Four AA cells power a toy robot. They sit in the side of its turret, two beside two, and a child's parent changes them through a door.

Datum: the bay's middle, with z counted from the turret's axis, which stands at x = -1.5; x along the cells, y up, z outward.
- Cells: 14.5 x 50.5 mm; axes at y = ±7.3 and z = 28.3 and 42.9.
- Five spring contacts of 0.2 mm strip. Their feet lie at z = 19.7 and have 1.5 mm holes at x = ±23.8, y = ±7.3, and at x = -23.8, y = 0. At that end, contacts 1.5 mm apart must never touch.
- Two leads solder to the contacts at that end from behind.
- Turret posts for 2 mm screws: tops at y = -15.95, at z = 15, x = -19.5 and 6.5.
- Door: closes at z = 51. M2 screw at (0, 18.3) into a brass insert 3 x 3 mm; a tab 8 mm wide at the bottom.
- Room: x ±28.65, y -16.4 to 16.5, z from 18.1; above that, only 6.6 mm wide from z = 44.8. Further back there is room only for the feet, from z = 12, beside a gearbox screw's 3.8 mm head at x = 10.5, y = -17.5, which ends at z = 13.1.
- 200,000 a year.

It is an open tray, drawn outward, so injection moulding in ABS suits it. ABS also lets me fix the contacts without screws: each drops over a 1.4 mm peg, which is then staked hot into a 2.2 mm head.

Walls are 1.4 mm with 0.6 degrees of draft. The tray is 54.3 mm long inside at the rim, which leaves room for the spring contacts at both ends of the cells. Ribs 1.4 mm high keep the inner cells off the back wall.

A short between neighbouring contacts would bypass the fuse. Two ribs 1.3 mm thick therefore fill the 1.5 mm gaps and run along both the back and the end wall. Two 2.6 mm holes let the leads be soldered from behind.

The two feet have slots open at their ends, so they leave the mould without a side core. They end at z = 13.4, 1.6 mm past the axes of their screws, which is enough to carry the screws' heads. If they were 1 mm longer, the foot at x = 6.5 would run 0.15 mm into the head of the gearbox screw; now it clears that head by 0.3 mm. The insert sits 0.6 mm deep in a 6 mm boss on top of the upper wall, which leaves a pocket for a washer that keeps the door's screw captive. A notch in the lower wall passes the door's tab.

A cell put in backward is charged by the others and may leak or burst. The back wall therefore has a + and a - under each inner cell, 3 mm across and raised 0.3 mm, at x = ±15.7, between the ribs and the contacts' feet. The door's inside needs the same for the outer cells, and I have asked its designer for them: of the same size and at the same x and y, but with each + and - at the end opposite to its pole: a parent reads the door turned over, which swaps them back. The inner cell at y = -7.3 and the outer one at y = 7.3 have their + toward +x, the other two toward -x.

CAD program (CadQuery, mm):

```python
"""Battery box, drawn with its pegs already staked; for the mould, set staked to False."""

import math
import cadquery as cq

DRAFT, DEEP_DRAFT = 1.0, 0.6  # degrees on short and on long faces
SHUT = 4  # degrees on the edges of notches and windows, along which a mould's halves shut on each other
COVE = 0.8
CLEAR = 2.3
FOOT_T = 1.8
BAY_Y, BAY_Z, BAY_BACK, BAY_RIM, BAY_WALL = 1.5, 153, 19.7, 51, 1.4
BAY_HALF_L, BAY_HALF_H, CELL_PITCH, CELL_X = 27.15, 14.95, 14.6, 28.3
BAY_FEET = [(15, -18), (15, 8)]
DOOR_SCREW_Z = 171.3
DOOR_TAB = 8
BAY_PANEL = [(-4.4, 17), (12.9, 17), (12.5, 47.5), (0, 47.5), (-4, 44)]  # up, outward
INSERT_D = 3
INSERT_L = 3
INSERT_Z = BAY_RIM - 0.6
INSERT_BOSS = 6
STRIP_T = 0.2
FINGER_L = 8
CREST_OFF = 1.4  # the crest lies behind the cell's axis
BLADE_END = 1.2
STEM_WIDTH = 3
CONTACT_FOOT = 8
CONTACT_PEG = 3
TERMINAL_W, DIVIDER_T, DIVIDER_H = 8.6, 1.3, 1.2  # the terminals leave room for a rib on each side of the cross contact's stem
STAKE_D, STAKE_HEAD, STAKE_T = 1.4, 2.2, 0.5
MARK_X, MARK_L, MARK_W, MARK_H = 15.7, 3, 0.8, 0.3  # polarity marks, between the ribs and the contacts' feet


def taper(length, draft=DRAFT):
    return abs(length) * math.tan(math.radians(draft))


def slab(x0, y0, x1, y1, z0, z1, draft=DRAFT, r=0):
    """An oblong drawn out from z0 to z1, narrowing by its draft; r is its corner radius at z0."""
    ends = []
    for z, inset in ((z0, 0), (z1, taper(z1 - z0, draft))):
        end = cq.Sketch().rect(x1 - x0 - 2 * inset, y1 - y0 - 2 * inset)
        if r:
            end = end.vertices().fillet(r - inset)
        ends.append(end.moved(cq.Location(cq.Vector((x0 + x1) / 2, (y0 + y1) / 2, z))))
    return cq.Workplane("XY").placeSketch(*ends).loft(ruled=True)


def pins(places, d, z0, z1):
    """Round pins from z0 to z1."""
    return cq.Workplane("XY", origin=(0, 0, z0)).pushPoints(places).circle(d / 2).extrude(z1 - z0)


BAY_OUT_L, BAY_OUT_H = BAY_HALF_L + BAY_WALL, BAY_HALF_H + BAY_WALL
TAB_X = BAY_RIM - 3.4  # the door's tab
CELL_ROWS = (-CELL_PITCH / 2, CELL_PITCH / 2)
CONTACT_Y = BAY_HALF_L - taper(BAY_RIM - BAY_BACK, DEEP_DRAFT)  # the end wall at its foot
CONTACT_PEGS = [(end * (CONTACT_Y - CONTACT_PEG), row) for end in (1, -1) for row in CELL_ROWS] + [(CONTACT_PEG - CONTACT_Y, 0)]
FINGER_ROOT = round(CELL_X - BAY_BACK - CREST_OFF + FINGER_L + 0.2, 1)  # for the inner cell


def bay(inset, z1, r):
    """The bay's outline, moved inward by inset and drawn from the rim to z1."""
    x, y = BAY_OUT_L - inset, BAY_OUT_H - inset
    return slab(-x, -y, x, y, BAY_RIM, z1, DEEP_DRAFT, r)


staked = True

back, screw = BAY_BACK - BAY_WALL, (0, DOOR_SCREW_Z - BAY_Z)
boss_r, boss_h = INSERT_BOSS / 2, 5.6

boss = (
    cq.Workplane("YZ", origin=(0, screw[1], BAY_RIM))
    .polyline([(0, 0), (boss_r, 0), (boss_r - taper(boss_h, DEEP_DRAFT), -boss_h), (0, -boss_h)])
    .close()
    .revolve(360, (0, 0, 0), (0, 1, 0))
)
cavity = (
    bay(BAY_WALL, BAY_BACK, COVE + taper(BAY_RIM - BAY_BACK, DEEP_DRAFT) + 0.15)
    .faces("<Z")
    .edges()
    .fillet(COVE)
)
panel = (
    cq.Workplane("YZ", origin=(-40, 0, 0))
    .polyline(BAY_PANEL)
    .close()
    .extrude(80)
    .edges("|X")
    .filter(lambda e: e.Center().z > 40)
    .fillet(0.6)
)

box = (
    bay(0, back, 2)
    .union(boss)
    .union(slab(-boss_r, BAY_HALF_H, boss_r, screw[1], BAY_RIM, BAY_RIM - boss_h, DEEP_DRAFT))
    .cut(cavity)
    .cut(panel.cut(bay(0.3, back - 2, 1.7)))  # a sunk panel on each end
)

peg_h = STRIP_T + STAKE_T * (1 if staked else (STAKE_HEAD / STAKE_D) ** 2)
box = box.union(pins(CONTACT_PEGS, STAKE_D, BAY_BACK, BAY_BACK + peg_h))
if staked:
    box = box.union(pins(CONTACT_PEGS, STAKE_HEAD, BAY_BACK + STRIP_T, BAY_BACK + STRIP_T + STAKE_T))

for row in CELL_ROWS:
    for x in (-12, 12):
        box = box.union(slab(x - 0.6, row - 3, x + 0.6, row + 3, BAY_BACK, CELL_X - 7.2))  # the cells lie on these ribs

for row, plus in zip(CELL_ROWS, (MARK_X, -MARK_X)):  # a + and a - under each inner cell
    for x, half_x, half_y in ((plus, MARK_L / 2, MARK_W / 2), (plus, MARK_W / 2, MARK_L / 2), (-plus, MARK_L / 2, MARK_W / 2)):
        box = box.union(slab(x - half_x, row - half_y, x + half_x, row + half_y, BAY_BACK, BAY_BACK + MARK_H, 10))

for side in (1, -1):  # two ribs on the back and the end wall keep the cross contact off the terminals
    y = side * (STEM_WIDTH + CELL_PITCH - TERMINAL_W) / 4
    for reach, height in ((CONTACT_FOOT, DIVIDER_H), (DIVIDER_H, FINGER_ROOT + BLADE_END)):
        box = box.union(
            slab(
                -CONTACT_Y - BAY_WALL / 2, y - DIVIDER_T / 2, reach - CONTACT_Y, y + DIVIDER_T / 2,
                BAY_BACK, BAY_BACK + height, DEEP_DRAFT,
            )
        )

# the leads are soldered through these
box = box.cut(pins([(CONTACT_FOOT - 1.6 - CONTACT_Y, row) for row in CELL_ROWS], 2.6, back, BAY_BACK))
box = box.cut(
    slab(-DOOR_TAB / 2 - 0.2, -BAY_OUT_H - 1, DOOR_TAB / 2 + 0.2, -BAY_HALF_H + 1, TAB_X - 0.2, BAY_RIM + 1, -SHUT)
)

# feet that are open toward their ends, so that they need no side core
level = 0.4 - BAY_OUT_H
for z, y in BAY_FEET:
    across = y - BAY_Y
    box = box.union(
        slab(across - 3.4, level, across + 3.4, level + FOOT_T, back, z - 1.6, 0.55)  # stops short of the gearbox screw's head
    ).cut(
        slab(across - CLEAR / 2, level - 1, across + CLEAR / 2, level + 3, z + CLEAR / 2, z - 3, -DRAFT)
    )

box = (
    box.cut(pins([screw], 4.3, BAY_RIM, INSERT_Z))
    .cut(pins([screw], INSERT_D - 0.04, INSERT_Z, INSERT_Z - INSERT_L))
    .cut(pins([screw], CLEAR, INSERT_Z, BAY_RIM - 4.4))
)

result = box
```
